This is the arm that presses the work down in a pneumatic clamp; users drill it for their own pad. Measure from its pivot, a 10 mm pin through a fixed plate 11.5 mm thick. A link, also 11.5 mm thick, hangs on a 12 mm pin 39.4 mm ahead and 8.0 mm below. In the closed position the link's flat front, 16.5 mm ahead of its own pin, must come to rest against the arm. The work pushes up with 17.7 kN at 76.5 mm ahead, or 4.5 kN at 188 mm. Two outer links run beside the arm, 26 mm apart, and the arm's underside may lie at most 28 mm below the pivot. The arm swings up 92°. Make 1,500 a year.

The worst bending is at the link pin: 4.5 kN x 148.6 mm = 668 Nm. A section of 35 x 25 mm fits between the outer links with 0.5 mm on each side. An 11.8 mm slot for plate and link leaves two cheeks of 6.6 mm, which see about 270 MPa beside the pin hole. Tempered 42CrMo4 flat at 30 HRC carries that and can still be drilled by the user.

The bar is milled. Its slot is open at the rear and through the full height, so plate and link can enter and swing. The slot ends 55.9 mm ahead of the pivot, exactly at the link's flat front, and that end is broached square because it is the closing stop. It is held to ±0.05 from the link pin's hole. The bar runs 198 mm forward, 10 mm past the outer pad place, and its underside is 24 mm below the pivot.

The model, in CadQuery:

```python
"""Clamp bar, on its side: the origin is its pivot, ahead is -X, up is +Y, and the pins run along Z."""

from math import cos, radians, sin, sqrt
import cadquery as cq


def polar(origin, radius, angle):
    return (origin[0] + radius * cos(radians(angle)), origin[1] + radius * sin(radians(angle)))


SIDE_PLAY = 0.3  # of the plate and the link in the slot
EDGE = 0.5
BASE_T = 12
PLATE_T = 11.5
LOW_HOLE, TIP_HOLE = (30.5, 72), (70.5, 112)
UPRIGHT_X = 1
# The closed clamp from the side: A and B are the lower and upper pivots of the two outer (side) links, C is the link pin, D the arm's pivot
SIDE_LINK_L = 89
INNER_LINK_L = 57  # puts C at the middle of the bar, well below the stop
LEAN = 1  # of the side links at the stop
OVER_CENTRE = 2  # degrees that B stands past the line from A through C
A = (UPRIGHT_X + LOW_HOLE[0], BASE_T + LOW_HOLE[1])
D = (UPRIGHT_X + TIP_HOLE[0], BASE_T + TIP_HOLE[1])
B_ALONG, B_ACROSS = polar((0, 0), SIDE_LINK_L, OVER_CENTRE)
C = polar(A, B_ALONG - sqrt(INNER_LINK_L**2 - B_ACROSS**2), 90 + LEAN - OVER_CENTRE)
STOP_FACE = 16.5
BAR_H, BAR_W, BAR_TOP, BAR_TIP, BAR_TAIL = 35, 25, 11, -198, 15
SLOT_W = PLATE_T + SIDE_PLAY
BAR_C = (C[0] - D[0], C[1] - D[1])
BAR_STOP = BAR_C[0] - STOP_FACE  # the slot's end is the closing stop
BAR_PIN_D = 10
LINK_PIN_D = 12

bar = (
    cq.Workplane("XY")
    .workplane(offset=-BAR_W / 2)
    .moveTo(BAR_TIP, BAR_TOP - BAR_H)
    .lineTo(BAR_TAIL - BAR_H / 2, BAR_TOP - BAR_H)
    .threePointArc((BAR_TAIL, BAR_TOP - BAR_H / 2), (BAR_TAIL - BAR_H / 2, BAR_TOP))
    .lineTo(BAR_TIP, BAR_TOP)
    .close()
    .moveTo(0, 0)
    .circle(BAR_PIN_D / 2)
    .moveTo(*BAR_C)
    .circle(LINK_PIN_D / 2)
    .extrude(BAR_W)
    .faces("<Z or >Z")
    .edges()
    .chamfer(EDGE)
)
slot = (
    cq.Workplane("XY")
    .box(BAR_TAIL - BAR_STOP, 2 * BAR_H, SLOT_W, centered=(False, True, True))
    .translate((BAR_STOP, 0, 0))
)

result = bar.cut(slot)
```
